Heights from the rear face, positive toward the gear.
- Job: carry a gearhead's input bearing and seal, and close its grease space at the motor end.
- Input hub: 6802 bearing, 15 × 24 × 5, at heights 3 to 8; seal 17 × 25 × 4 behind it, on a 17 mm neck.
- Ring gear in front, face at 12: 40 mm recess 3.5 deep; four M3 threads on a 48 circle from 45°; a 3.1 mm hole on the same circle at 90°.
- Motor adapter behind: 38 mm bore; four M3 screws on a 48 circle from 22.5°, reaching in 6.5; a 3 mm dowel on the same circle at 180°, standing out 3.
- A coupling up to 26.7 mm across turns from height 11.5 forward; the gear cup's rim sweeps 35.6 mm from height 15.
- Loads: about 80 N of thrust either way on the bearing, 1 N m of torque.
- Grease is filled from outside after assembly. Low mass matters.
- 1,500 a year.

Thrust comes both ways, so the bearing's outer ring sits between a 21.5 mm shoulder and a circlip groove in its 24 mm seat. At 80 N and 1 N m, 6061-T6 aluminium is ample and saves mass.

The ring is turned in two chuckings. The first cuts the front spigot and the bearing seat together, which keeps the hub in line with the gear; the second cuts the rear pilot and seal seat.

The rear pilot is 37.98 mm across and 2.5 long. The seal sits partly inside it, so the seal takes little extra length. In front, a 34 mm chamber clears the coupling.

The M5 filling port enters from the side at height 7.5. A 2.5 mm passage leads inward, then up into the chamber, missing the bearing seat. The M3 heads sink 5 mm and leave 7 mm beneath them. An O-ring groove on the spigot seals the joint.

The model, in CadQuery:

```python
"""Rear ring. Carries the input bearing and the input seal, and closes the grease room."""

from math import copysign, radians, tan
import cadquery as cq

ADAPTER_L = 22
BODY_D = 58
REAR_L = 12
Z_REAR = ADAPTER_L
EDGE, LEAD = 0.5, 0.3  # outside chamfers and lead-ins
FIT = 0.02  # clearance of a plain pilot, taken off the spigot; the bores are H7
PITCH = {3: 0.5, 4: 0.7, 5: 0.8}
CLEAR = {3: 3.4, 4: 4.3}
POINT, MOUTH = 140, 0.2  # point of the carbide drills, chamfer of tapped holes
SPIGOT_D = 40
SPIGOT_BORE = 36.6
REAR_SPIGOT_L = 3.3
GROOVE_W = 1.3
GROOVE_DEPTH = 0.8
GROOVE_TIP = 0.8
BODY_PCD = 48
BODY_SCREW = 3
CBORE_D = 6
REAR_SCREWS, ADAPTER_SCREWS = (4, 45), (4, 22.5)
REAR_CBORE = 5
REAR_TAP = 7.5
DOWEL_D = 3
DOWEL_HOLE = 3.3
DOWEL_PLAY = 0.1
REAR_DOWEL, ADAPTER_DOWEL = (1, 90), (1, 180)
SEAL_L = 4
SEAL_SUNK = 0.2
BEARING_D = 24
BEARING_W = 5
Z_BEARING = 25
SHOULDER_BORE = 21.5
SNAP_GROOVE_W = 1.3
BORE_GROOVE_D = 24.8
REAR_PILOT_L, CHAMBER_D, CHAMBER_Z = 2.5, 34, 10.5
INPUT_SEAL_D, INPUT_SEAL_FLOOR = 25, SEAL_SUNK + SEAL_L - REAR_PILOT_L  # rotary shaft seal 17 x 25 x 4 on the hub's neck; the bearing runs in the gear's grease
SEAT_D = BEARING_D
REAR_SEAT = Z_BEARING - Z_REAR
REAR_GROOVE = REAR_SEAT + BEARING_W
CAVITY_D = 38
FILL_SCREW = 5
FILL_Z = 7.5
FILL_SINK = 6.5
FILL_TAP = 9.8
FILL_ANGLE, FILL_PASSAGE, FILL_PCD = -90, 2.5, 30


def half_section(*corners):
    """Outline of a turned piece from corners (diameter, height), or (diameter, height, chamfer)."""
    points = []
    for i, (d, z, *size) in enumerate(corners):
        corner = cq.Vector(d / 2, z)
        if size:
            for near in (corners[i - 1], corners[(i + 1) % len(corners)]):
                side = cq.Vector(near[0] / 2, near[1]) - corner
                points.append(corner + side.normalized() * size[0])
        else:
            points.append(corner)
    return cq.Workplane("XZ").polyline(points).close()


def o_ring_z(z, length):
    """Middle of the groove in a spigot that stands on the face at z; a negative length points down."""
    return z + length - copysign(GROOVE_TIP + GROOVE_W / 2, length)


def spigot(z, length, fit):
    """Corners of a spigot with its O-ring groove, from the face at z to the tip."""
    d, root = SPIGOT_D - fit, SPIGOT_D - 2 * GROOVE_DEPTH
    near, far = (o_ring_z(z, length) + side * copysign(GROOVE_W / 2, length) for side in (-1, 1))
    return [(d, z), (d, near), (root, near), (root, far), (d, far), (d, z + length, LEAD)]


def angles(pattern):
    count, first = pattern
    return [first + 360 * k / count for k in range(count)]


def on_circle(pcd, pattern, z, up=True):
    """Places on a bolt circle, in a face that looks up or down."""
    seat = cq.Location((pcd / 2, 0, z), (0 if up else 180, 0, 0))
    return [cq.Location((0, 0, 0), (0, 0, a)) * seat for a in angles(pattern)]


def radial(angle, r, z):
    """A place on the side of a ring, looking outward."""
    return cq.Location((0, 0, 0), (0, 0, angle)) * cq.Location((r, 0, z), (0, 90, 0))


def tip(d):
    """Length of a drill's point."""
    return d / 2 / tan(radians(POINT / 2))


def core(size):
    return size - PITCH[size]


def drill_depth(size, thread):
    return thread + 1.6 * PITCH[size]


def ream_drill(d, depth):
    """Diameter and depth of the drilled hole under a reamer."""
    return d - 0.2, depth + 0.6


def drilled_hole(*steps, sink=0):
    """A hole of steps (diameter, depth) that ends in the drill's point, with a 90 degree mouth of diameter sink."""
    z, corners = EDGE, [(0, EDGE)]
    if sink > steps[0][0]:
        z, corners = (steps[0][0] - sink) / 2, [*corners, (sink + 2 * EDGE, EDGE)]
    for d, depth in steps:
        corners += [(d, z), (d, -depth)]
        z = -depth
    return half_section(*corners, (0, z - tip(d))).revolve(360, (0, 0, 0), (0, 1, 0)).val()


def tapped_hole(size, thread, sink=0):
    return drilled_hole((size, thread), (core(size), drill_depth(size, thread)), sink=sink or size + 2 * MOUTH)


def dowel_hole(depth=DOWEL_HOLE, d=DOWEL_D):
    return drilled_hole((d, depth), ream_drill(d, depth), sink=d + 2 * LEAD)


def slip_hole():
    """Takes the free end of a dowel."""
    return drilled_hole((DOWEL_D + DOWEL_PLAY, DOWEL_HOLE), sink=DOWEL_D + 2 * LEAD)


def screw_hole(counterbore, through):
    return drilled_hole((CBORE_D, counterbore), (CLEAR[BODY_SCREW], through))


def drill(body, hole, places):
    """Cut the same hole at each of the places."""
    for place in places:
        body = body.cut(hole.moved(place))
    return body


ring = half_section(
    (INPUT_SEAL_D, -REAR_PILOT_L, EDGE), (CAVITY_D - FIT, -REAR_PILOT_L, LEAD), (CAVITY_D - FIT, 0),  # pilot of the adapter
    (BODY_D, 0, EDGE), (BODY_D, REAR_L, LEAD), *spigot(REAR_L, REAR_SPIGOT_L, FIT),
    (SPIGOT_BORE, REAR_L + REAR_SPIGOT_L), (SPIGOT_BORE, REAR_L), (CHAMBER_D, REAR_L), (CHAMBER_D, CHAMBER_Z),
    (SEAT_D, CHAMBER_Z, LEAD), (SEAT_D, REAR_GROOVE + SNAP_GROOVE_W), (BORE_GROOVE_D, REAR_GROOVE + SNAP_GROOVE_W),
    (BORE_GROOVE_D, REAR_GROOVE), (SEAT_D, REAR_GROOVE), (SEAT_D, REAR_SEAT), (SHOULDER_BORE, REAR_SEAT),
    (SHOULDER_BORE, INPUT_SEAL_FLOOR), (INPUT_SEAL_D, INPUT_SEAL_FLOOR),
).revolve(360, (0, 0, 0), (0, 1, 0))

# corner at the floor of the seal's seat
ring = ring.edges("%CIRCLE").filter(
    lambda e: abs(e.radius() - INPUT_SEAL_D / 2) < 1e-3 and abs(e.startPoint().z - INPUT_SEAL_FLOOR) < 1e-3
).fillet(LEAD)

port = [radial(FILL_ANGLE, BODY_D / 2, FILL_Z)]
ring = drill(ring, tapped_hole(FILL_SCREW, FILL_TAP, sink=FILL_SINK), port)
ring = drill(ring, drilled_hole((FILL_PASSAGE, (BODY_D - FILL_PCD) / 2)), port)
# from the port up into the grease room
ring = drill(ring, drilled_hole((FILL_PASSAGE, CHAMBER_Z - FILL_Z)), on_circle(FILL_PCD, (1, FILL_ANGLE), CHAMBER_Z))
ring = drill(ring, screw_hole(REAR_CBORE, REAR_L), on_circle(BODY_PCD, REAR_SCREWS, 0, up=False))
ring = drill(ring, tapped_hole(BODY_SCREW, REAR_TAP), on_circle(BODY_PCD, ADAPTER_SCREWS, 0, up=False))
ring = drill(ring, slip_hole(), on_circle(BODY_PCD, ADAPTER_DOWEL, 0, up=False))
ring = drill(ring, dowel_hole(), on_circle(BODY_PCD, REAR_DOWEL, REAR_L))

result = ring
```
